Eight of these hang under the rim of an indoor robot. Each holds up a plastic skirt, and catches the robot if someone pushes it off its casters.
- Screwed to the end of a steel hanger: 12 mm spigot, M6 thread, end face 19.9 above the floor. The screw has a 10.5 mm button head, 3.3 high.
- The skirt, 3 mm ABS, has a 14 mm hole round the spigot and rests on this piece, pressed by a sponge washer. The screw's force must not pass through the ABS.
- Clear a 10 mm door sill. If it meets a 15 mm step it should ride up and not catch.
- Load when the robot heels: 270 N on one edge, on stone or tile. The further out it touches, the better the robot stands.
- Stay within 40 across, to be hidden.
- 200 a year.

A round piece needs no aligning on its screw, and 200 a year suit a lathe with bar stock. It scrapes over tile on one edge, so I make it of C45 and blacken it.

It is 8.9 mm thick, which puts the sole 11 mm above the floor, 1 mm over the sill. The top face is flat and bears on the spigot's end, so the screw clamps steel on steel. At 31 mm across, it reaches 8.5 mm past the skirt's hole all round and carries the ABS without squeezing it.

The rim of the sole is a 45 degree ramp, 5 mm high. It covers heights from 11 to 16 mm, so a 15 mm step meets the ramp and lifts the foot. The flat sole is still 21 mm across, which puts the touching edge 10.5 mm outside the hanger's axis.

The screw's head sits in a recess 12 mm wide and 4 mm deep, 0.7 mm inside the sole, where the floor can't wear it.

CAD program (FreeCAD, mm):

```python
"""Skirt foot. The skirt lies on eight of them; they are also the anti-tip feet, which catch a robot that is pushed off its casters.
The piece stands upright with its sole at z = 0, which is 11 above the floor."""

import FreeCAD as App
import Part
from FreeCAD import Vector

SKIRT_Z = 20
CLEAR = {3: 3.4, 4: 4.5, 5: 5.5, 6: 6.6, 8: 9}
HANGER_Z = SKIRT_Z - 0.1  # room for the skirt's paint
FOOT_D, FOOT_Z, FOOT_RAMP, FOOT_RECESS = 31, 11, 5, (12, 4)  # the feet clear a 10 mm sill and a 5 degree ramp, and ride up a step of 15


def chamfered(corners_):
    """A turned section (diameter, z, chamfer) as plain (radius, z) points."""
    points, out = [Vector(c[0] / 2, c[1], 0) for c in corners_], []
    for k, (p, corner) in enumerate(zip(points, corners_)):
        size = corner[2] if len(corner) > 2 else 0
        out += [p + (q - p).normalize() * size for q in (points[k - 1], points[(k + 1) % len(points)])] if size else [p]
    return [(round(p.x, 4), round(p.y, 4)) for p in out]


def section(corners_):
    """The half section of a turned piece, to revolve about z."""
    points = [Vector(r, 0, z) for r, z in chamfered(corners_)]
    return Part.Face(Part.makePolygon(points + points[:1]))


FOOT_T = HANGER_Z - FOOT_Z
SKIRT_FOOT = [(FOOT_RECESS[0], 0, 0.3), (FOOT_D - 2 * FOOT_RAMP, 0), (FOOT_D, FOOT_RAMP), (FOOT_D, FOOT_T, 0.5), (CLEAR[6], FOOT_T), (CLEAR[6], FOOT_RECESS[1]), FOOT_RECESS]

result = section(SKIRT_FOOT).revolve(Vector(0, 0, 0), Vector(0, 0, 1), 360)
Part.show(result)
```
